- Closes the rear of a fibre-filled can round a hot vessel, supports that end, and carries the electrical parts behind it.
- Datum: can axis and rear rim. Seen from the rear, x right, y up, in mm.
- Can: 6063 tube, 75 x 1; the joint must be dust-tight.
- Housing: flat at y = -43, 20.9 wide; M3 screws rise through it at x = 0, 11 and 20 behind the rim. Elsewhere stay within 39.5 of the axis.
- Above the flat, an earth-wire clip takes an M3 stud at x = -5.5, 15.5 behind.
- Heater, 8 diameter, on the axis; its flange takes M3 studs at (±12, 0).
- Thermal cut-out, 120 C, must feel this part's heat; M3 studs at (-3.6, 30.2), (-24.4, 18.2).
- Board standoffs at (±29, -2), (-18, -22); wire-clip posts at (4.9, 22.9), (6.9, -22.4).
- Light loads; about 65 to 85 C, an estimate.
- 500 a year.

One sheet part does the work of lid, bracket and mounting panel. It is 5052-H32, 1.5 mm thick. This alloy bends without cracking, welds to the aluminium can, and carries heat well to the cut-out's seat and down into the housing.

The disc is 75 mm across, flush with the can, so a weld can run all round it. A 20 mm wide foot fits the housing's 20.9 mm flat and is bent back 26 mm, away from the can. The inside bend radius is 1.5 mm, one thickness. 

The middle hole is 10 mm, which leaves 1 mm round the heater, so that it can find its own line. The heater's flange then covers the hole and keeps the fibre shut in.

All other holes are plain round seats for pressed-in hardware: 3 mm for studs, 4.2 mm for standoffs, posts and clinch nuts. Heater, cut-out and board can then be fixed from the rear alone, with the can closed.

The part in CadQuery (millimetres):

```python
"""Heat shield."""

import cadquery as cq

FLAT_IN = 43  # from the axis down to the housing's flat, which seats the foot
CAN_D = 75
BRACKET_T, FOOT_W, FOOT_L, FOOT_HOLES = 1.5, 20, 26, (11, 20)
FOOT_STUD_X, FOOT_STUD_H = 5.5, sum(FOOT_HOLES) / 2  # a flush stud in the foot takes the earth wire's clip
SHIELD_HOLE = 10
CLINCH_HOLE = 4.2
EAR_PITCH = 24
CUTOUT_R, CUTOUT_ANGLE = 28, 30  # the cut-out's centre: distance from the axis, and degrees from +y toward -x
CUTOUT_SEAT = cq.Location((0, 0, 0), (0, 0, 1), CUTOUT_ANGLE) * cq.Location((0, CUTOUT_R, 0))
EARS = [(-EAR_PITCH / 2, 0), (EAR_PITCH / 2, 0)]
STUDS = EARS + [(CUTOUT_SEAT * cq.Location((x, y, 0))).toTuple()[0][:2] for x, y in EARS]  # heater, cut-out
CLIP_REACH = 8
LEAD_CLIP_R = 22
LEAD_ANGLES = (-32, -143)
CLIP_SEATS = [
    cq.Location((0, 0, 0), (0, 0, 1), a)
    * cq.Location((0, LEAD_CLIP_R, 0), (0, 0, 1), turn)
    * cq.Location((-CLIP_REACH, 0, 0))
    for a, turn in zip(LEAD_ANGLES, (0, 180))
]
POSTS = [seat.toTuple()[0][:2] for seat in CLIP_SEATS]
BOARD_SCREWS = [(-29, -2), (29, -2), (-18, -22)]
SHIELD_SEATS = [(p, 3) for p in STUDS] + [(p, CLINCH_HOLE) for p in BOARD_SCREWS + POSTS]
holes = [((0, 0), SHIELD_HOLE), *SHIELD_SEATS]
stud_x = -FOOT_STUD_X

part = (
    cq.Workplane("YZ")
    .polyline([
        (-FLAT_IN, 0),
        (0, 0),
        (0, BRACKET_T),
        (BRACKET_T - FLAT_IN, BRACKET_T),
        (BRACKET_T - FLAT_IN, FOOT_L),
        (-FLAT_IN, FOOT_L),
    ])
    .close()
    .extrude(FOOT_W / 2, both=True)
    .edges(cq.selectors.NearestToPointSelector((0, BRACKET_T - FLAT_IN, BRACKET_T)))
    .fillet(BRACKET_T)
    .edges(cq.selectors.NearestToPointSelector((0, -FLAT_IN, 0)))
    .fillet(2 * BRACKET_T)
    .union(cq.Workplane("XY").circle(CAN_D / 2).extrude(BRACKET_T))
)

foot = cq.Workplane("XZ", origin=(0, -FLAT_IN, 0))
part = part.cut(
    foot.pushPoints([(0, h) for h in FOOT_HOLES]).circle(CLINCH_HOLE / 2).extrude(-BRACKET_T)
)
part = part.cut(foot.center(stud_x, FOOT_STUD_H).circle(1.5).extrude(-BRACKET_T))

for place, d in holes:
    part = part.cut(cq.Workplane("XY").pushPoints([place]).circle(d / 2).extrude(BRACKET_T))

result = part
```
